- Joins a motor-driven shaft to a string that twists and pulls in a robotic hand; 120 a year.
- The shaft is 3 mm thick and ends at z 0, its last 0.7 mm reduced to 2.4. A 1 x 6 mm cross pin passes through it at z -3.
- The string, a loop of 0.3 mm strands, must be hitched on by hand above the shaft.
- Pull 132 N at the peak, torque 10.6 Nmm, up to 6,500 rpm.
- The pull lifts the shaft by 0.23 mm at 85 N; with a slack string it can sink by 0.2 mm from the place given here. A slotted light barrier beside it should see that: 4 mm wide, straight slot from radius 3.5 to 5.5, floor at z -8.9, tops at z -6.1.
- Screw heads reach z -7.9 from radius 4 outward. The next shaft is 14.2 mm away.

Bore, body and skirt run true to one axis, so the piece is turned and reamed in one chucking. Aluminium keeps the spinning mass low, and the strands don't cut into its eye as they would into plastic.

The body is 7 mm across. Its bore ends in a flat floor that stops on the shaft's end, which sets the height without measuring. The cross pin carries pull and torque.

A round skirt, 10.2 mm outside and 8.6 inside, dips 1.1 mm into the barrier's slot and serves as the shutter at any angle. It ends 0.7 mm above the screw heads, and its recess clears the top of the barrier's inner post by 0.7 mm. With a slack string both gaps shrink to 0.5 mm.

The string's eye is a 1.5 mm hole through a 4.5 mm nose. The section beside it carries 132 / 9.2 = 14 MPa. Its mouths are countersunk and tumbled smooth. From them the strands turn inward over the nose's upper rim, at the peak with 66 N or more in each. A square edge there could cut them, so the rim is rounded to 1 mm and polished.

The model, in CadQuery:

```python
"""String coupling. The string is looped through its eye. Its skirt is the light barrier's shutter, and lifts with the pull. The flat floor of its bore
stops on the shaft's end, and a cross pin that shears at 600 N carries pull and torque.
Here z 0 is the skirt's lower edge; the shaft's end, the brief's z 0, lies at z 7.2"""

import cadquery as cq

SHAFT_D = 3
SPIGOT_L = 0.7
CROSS_PIN_D = 1
COUPLING_D = 7
COUPLING_L = 12.5
COUPLING_BORE = 7.2
NOSE_D = 4.5
NOSE_Z = 8
RIM_R = 1  # of the nose's upper rim, polished, as the strands turn inward over it
SKIRT_D, SKIRT_L, SKIRT_BORE, SKIRT_DEPTH = 10.2, 2.6, 8.6, 1.8
CROSS_PIN_Z, EYE_Z, EYE_D, EYE_MOUTH, COUPLING_PILOT = 4.2, 10, 1.5, 0.3, 2.8

r, n, hole, skirt, room = COUPLING_D / 2, NOSE_D / 2, SHAFT_D / 2, SKIRT_D / 2, SKIRT_BORE / 2
reamed = COUPLING_BORE - SPIGOT_L
eye = EYE_D / 2

piece = (
    cq.Workplane("XZ")
    .polyline([(room, 0), (skirt, 0), (skirt, SKIRT_L), (r, SKIRT_L), (r, NOSE_Z), (n, NOSE_Z), (n, COUPLING_L), (0, COUPLING_L),
               (0, reamed), (hole, reamed), (hole, SKIRT_DEPTH + 0.3), (hole + 0.3, SKIRT_DEPTH), (room, SKIRT_DEPTH)])
    .close()
    .revolve(360, (0, 0), (0, 1))
    .faces(">Z").edges().fillet(RIM_R)
)
pilot = cq.Workplane("XY").circle(COUPLING_PILOT / 2).extrude(COUPLING_BORE)
cross_pin = cq.Workplane("XZ", origin=(0, 0, CROSS_PIN_Z)).circle(CROSS_PIN_D / 2).extrude(r, both=True)
string_eye = (
    cq.Workplane("XY", origin=(0, 0, EYE_Z))
    .polyline([(0, -n), (eye + EYE_MOUTH, -n), (eye, -n + EYE_MOUTH), (eye, n - EYE_MOUTH), (eye + EYE_MOUTH, n), (0, n)])
    .close()
    .revolve(360, (0, 0), (0, 1))
)

result = piece.cut(pilot).cut(cross_pin).cut(string_eye)
```
